Inside a robot's wrist, a toothed-belt pulley drives a reducer through the wall of a fork arm. The shaft between them must come out from the pulley's side without opening the reducer.

Heights from the end face of the reducer's input, outward positive:
- Input: bore 20.04, 30 deep, with a keyway for a 6 mm key. Below it is an M6 thread from −30 to −48.
- Fork wall: from +1 to +19, with a hole of 32.
- Pulley: 28 teeth of 8 mm pitch, bore 20, from +31 to +59, for a 6 mm key. An M6 set screw holds it on the shaft.
- Keys are 6 x 6 x 20 and stand 3 proud.
- Torque 23 N m at peak, up to 3,000 rpm. The reducer's input carries the belt pull.
- 200 a year.

The shaft has to locate itself and still pull out, so I give it a collar and one long screw down its middle. The collar, 26 across, runs from the input's face to the pulley. It sets both heights and clears the fork's hole by 3 all round. Below it 29 of shaft enters the 30 bore, so the collar seats before the end does.

A 6.6 hole runs right through for an M6 x 100. With its head sunk 2 deep, the screw reaches 13 into the thread.

The hole and the 3 mm key seats leave 3.7 of metal between them. Even a core of 14 with the hole in it sees only 16 x 23,000 x 14 / (π x (14⁴ − 6.6⁴)) = 45 MPa in twist, which 42CrMo4 carries easily.

The belt bends the shaft too. At peak it pulls 23,000 / 35.7 = 645 N on the pulley's pitch radius, and I double that for the belt's tension: 1,290 N, 45 out from the collar's seat, or 58 N m. There the shaft is a full 20 with the hole in it, and sees 32 x 58,000 x 20 / (π x (20⁴ − 6.6⁴)) = 75 MPa, reversed at every turn. Even if the collar's sharp corner triples this to 225 MPa, it stays below the 350 or so that quenched and tempered 42CrMo4 bears without end.

The shaft is turned and drilled from bar in two chuckings, then the two round-ended key seats are milled.

The model, in CadQuery:

```python
"""A5 input shaft. It slides into the reducer, and comes out by its pulley once the draw screw is undone.
The end face of the reducer's input lies at z = 109, and z points outward."""

import cadquery as cq

CLEAR = {3: 3.4, 5: 5.5, 6: 6.6, 8: 9, 10: 11, 12: 13.5, 16: 17.5, 24: 26}
KEY_STANDS = 3
FORK_GAP = 110
SHAFT_D = 20
COLLAR_D = 26
DRAW_SCREW, DRAW_SUNK = (6, 100), 2  # it draws the A5 input shaft's collar on to the reducer's input
KEY, KEY_L = 6, 20  # a DIN 6885 key; its seat is 3 deep, and the hubs are broached to suit
PULLEY_W = 28
FORK_PULLEY_Z = 140
STUB_END = 80
KEY_IN = 13  # from a shaft's end to the middle of its key


def collared_profile(start, collar, end):
    r, (low, high) = SHAFT_D / 2, collar
    return [(0, start), (r - 0.5, start), (r, start + 0.5), (r, low), (COLLAR_D / 2, low), (COLLAR_D / 2, high - 1.5), (COLLAR_D / 2 - 0.5, high), (r, high),
            (r, end - 0.5), (r - 0.5, end), (0, end)]


CROSS_TOP = FORK_PULLEY_Z + PULLEY_W
STUB_COLLAR = (FORK_GAP - 1, FORK_PULLEY_Z)

# round-ended key seats, on the +x side of the shaft
key_seats = (
    cq.Workplane("YZ", origin=(SHAFT_D / 2, 0, 0))
    .pushPoints([(0, STUB_END + KEY_IN), (0, CROSS_TOP - KEY_IN)])
    .slot2D(KEY_L, KEY, 90)
    .extrude(KEY_STANDS, both=True)
)

result = (
    cq.Workplane("XZ")
    .polyline(collared_profile(STUB_END, STUB_COLLAR, CROSS_TOP))
    .close()
    .revolve(360, (0, 0), (0, 1))
    .cut(key_seats)
    .faces(">Z")
    .workplane(origin=(0, 0, CROSS_TOP))
    .cboreHole(CLEAR[DRAW_SCREW[0]], 11, DRAW_SUNK)
)
```
